A worm gearbox needs a cap at the driven end of its worm. The cap backs up a taper roller bearing and keeps the oil from the reducer bolted on next. Two gearboxes per machine make 120 caps a year.

Take the housing's cap face as zero, positive outward.

- The housing bore is 90 mm. The bearing's outer ring fills it, and its back must be held at -10. Its rollers and cage need free space inside about 76 mm diameter, from there out to -7.
- Six M8 threads lie on a 112 mm circle.
- The cap face is the floor of a recess, 150 across and 18 deep. The reducer closes it, and its spigot fills the outer 5 mm of radius down to +14. Hex heads 5.3 high must fit under the reducer.
- The worm's 40 mm shaft passes through at up to 84 rpm. The seal is 40 × 62 × 7.
- Thrust on the cap is 16 kN in steady work and 31 kN at the drive's torque limit.
- It runs in gear oil.

The spigot that holds the bearing and the bore that holds the seal must share one axis, so this is a turned part. Cast iron bar machines easily and is stiff enough.

The spigot is 89.95 across and 10 long, and its end rim presses on the outer ring's back. Inside that rim a relief, 76 across and 4 deep, keeps clear of the cage. From outside, a 62 mm bore 8 deep takes the seal, which stops on a shoulder with a 48 mm hole for the shaft.

The flange is 136 across, so it passes inside the reducer's spigot, and 10 thick. With bolt heads it takes 15.3 of the 18 mm. At 31 kN the thrust bends it over the 15 mm between rim and bolts. Taken as a plain strip that is about 100 MPa, and half as much in steady work. Each of the six bolts then carries some 5 kN.

CAD program (OpenSCAD, mm):

```openscad
// Worm input cap.

$fn = 192;

TUBE_END_R = 68;
WORM_BEARING = [40, 90, 25.25, 23, 20, 13, 15, 11.8];  // 30308: bore, outside, widths in all, inside and outside, cone angle, rollers, their size
WORM_SEAL = [40, 62, 7];
SPIGOT_PLAY = 0.05;
WORM_CAP_T = 10;
WORM_CAP_SPIGOT = 10;
WORM_CAP_BOLT_R = 56;
CLEAR_8 = 9;
eps = 0.01;

function polar(radius, angle) = [radius * cos(angle), radius * sin(angle)];

function ring_of(radius, count, start = 0) =
    [for (k = [0 : count - 1]) polar(radius, start + 360 * k / count)];

// Plain holes that go down to z = 0.
module holes(points, d, deep) {
    for (p = points)
        translate([p[0], p[1], -eps])
            cylinder(d = d, h = deep + 2 * eps);
}

WORM_CAP_BOLTS = ring_of(WORM_CAP_BOLT_R, 6);

// The outside of a cap's spigot, from its tip to its flange at z = 0.
function spigot(bore, long, play = SPIGOT_PLAY) =
    let (r = (bore - play) / 2)
    [[r - 1, -long], [r, 1 - long], [r, 0]];

// A cap's bore, from its outer face to the shoulder behind the seal.
function seal_seat(seal, face) = [
    [seal[1] / 2 + 1, face],
    [seal[1] / 2, face - 1],
    [seal[1] / 2, face - seal[2] - 1],
    [seal[0] / 2 + 4, face - seal[2] - 1]
];

WORM_CAP_RIM = [
    [TUBE_END_R, 0],
    [TUBE_END_R, WORM_CAP_T - 1.5],
    [TUBE_END_R - 1.5, WORM_CAP_T]
];
WORM_CAP_RELIEF_R = WORM_BEARING[1] / 2 - 7;
INPUT_CAP_OUTSIDE = concat(spigot(WORM_BEARING[1], WORM_CAP_SPIGOT), WORM_CAP_RIM);
INPUT_CAP_INSIDE = concat(seal_seat(WORM_SEAL, WORM_CAP_T), [
    [WORM_SEAL[0] / 2 + 4, -6],
    [WORM_CAP_RELIEF_R, -6],
    [WORM_CAP_RELIEF_R, -WORM_CAP_SPIGOT]
]);

module worm_input_cap() {
    difference() {
        rotate_extrude()
            polygon(concat(INPUT_CAP_OUTSIDE, INPUT_CAP_INSIDE));
        holes(WORM_CAP_BOLTS, CLEAR_8, WORM_CAP_T);
    }
}

worm_input_cap();
```
